The wooden case of a 5 kg desk amplifier has four glued corners, and people lift it by one of them. A block inside each corner should stiffen the joint.

- The walls meet at 90° inside and are of mahogany, bare where the block sits.
- A removable steel cover lies below. Its inner face is 2 mm above the walls' lower edge, and the block must never hold it off its seat.
- A foot's bolt and nut rise through the cover 14 mm from one wall and 20 mm from the other. The nut is 5.5 mm across flats.
- At the front corners, the ears of a control panel begin 15 mm above the walls' lower edge. The panel goes in after the blocks: its lower flange, 11.5 mm above that edge, slides over them into a pocket in the front wall.
- Load: the full weight, 49 N, at one corner.
- Not seen in use. 1,200 a year, made at a joiner's bench.

At 1,200 a year, the block should need only one kind of cut. I take a flat mahogany strip, 16 × 8 mm, and saw it at 45° in alternate directions. Each cut finishes one block and starts the next, and the same material moves with the walls.

The result is a trapezium, 36.8 mm along its long side. Its two sloping faces lie against the walls, each 22.6 × 8 mm, so 181 mm² of glue on each wall shares the load with the joint.

The short side stays 2.4 mm away from the corner itself, where squeezed-out glue collects. The long side ends 18.4 mm from the corner, about 2.5 mm before the foot's nut.

With a thickness of 8 mm, the block can sit 1 mm clear of the cover and still end 4 mm below the control panel's ears. The panel's flange passes only 0.5 mm above the block on its way in, so the block must not be made thicker or glued higher.

The part in CadQuery (millimetres):

```python
"""Corner block. The origin is the frame's inner corner; the grain runs along x.

z = 0 is the block's underside, 3 mm above the walls' lower edge.
"""

import math
import cadquery as cq

BLOCK_LEG = 26
BLOCK_W = 16
BLOCK_T = 8

far = BLOCK_LEG / math.sqrt(2)
near = far - BLOCK_W

result = (
    cq.Workplane("XY")
    .polyline([(-near, near), (near, near), (far, far), (-far, far)])
    .close()
    .extrude(BLOCK_T)
)
```
